The rear door of a food machine's cabinet must keep out flour and splashed wash water. Please design its seal.

Take the door's lower edge and its vertical centreline as datum. The door is 496 mm wide and 646 mm high. Its inner face is flat except for the outermost 4 mm all round, where it bends away. Shut and locked, it stands 2 mm off the cabinet.

The cabinet's sealing face is flat. At the sides it starts 234 mm from the centreline and runs outward. At the top it starts 624 mm above the datum and runs upward. At the bottom it starts 20 mm above the datum and runs downward.

Two quarter-turn locks on one side pull the door in by hand, so the seal must be soft. It stays on the door when that is opened. 150 a year.

A 2 mm gap and two hand-turned locks call for a soft seal. I take soft closed-cell EPDM foam 3 mm thick, as open cells would soak up wash water and let it through: the shut door squeezes it by a third, which takes up small waves in the sheet without a hard pull.

It is one closed frame, laser-cut from foam sheet, so there are no joints at the corners to leak. It is glued to the door.

The outline is 488 by 638 mm. That is 4 mm inside the door's edge all round, so the whole frame lies on the flat. The window is 468 mm wide and 604 mm high, and its edges follow the start of the cabinet's sealing face on all four sides. Apart from the rounded corners, no foam hangs into the opening, where it could be torn.

This leaves bands 10 mm wide at the sides, 16 at the bottom and 18 at the top. The corners are rounded to 5 mm inside and out.

CAD program (FreeCAD, mm):

```python
"""Gasket. x = 0 is the door's centreline; y = 0 lies 112 mm below the door's lower edge."""

import FreeCAD as App
import Part
from FreeCAD import Vector

WIDTH = 520
TOP = 760
SHEET = 2
SIDE_X = WIDTH / 2 - SHEET
LIP = 24
DOOR_X = 248
DOOR_Z = (112, 758)
GASKET_T = 3


def span(pair):
    return pair[1] - pair[0]


def upright_edges(shape):
    return [e for e in shape.Edges if e.BoundBox.ZLength > GASKET_T / 2]


def window(x, y, corner=3):
    """A cut-out between two x and two y, as deep as the gasket."""
    box = Part.makeBox(span(x), span(y), GASKET_T, Vector(x[0], y[0], 0))
    return box.makeFillet(corner, upright_edges(box))


plate = Part.makeBox(
    2 * DOOR_X - 4 * SHEET,
    span(DOOR_Z) - 4 * SHEET,
    GASKET_T,
    Vector(2 * SHEET - DOOR_X, DOOR_Z[0] + 2 * SHEET, 0),
)
gasket = plate.makeFillet(5, upright_edges(plate))
gasket = gasket.cut(window((LIP - SIDE_X, SIDE_X - LIP), (DOOR_Z[0] + 20, TOP - LIP), 5))

result = gasket
Part.show(result)
```
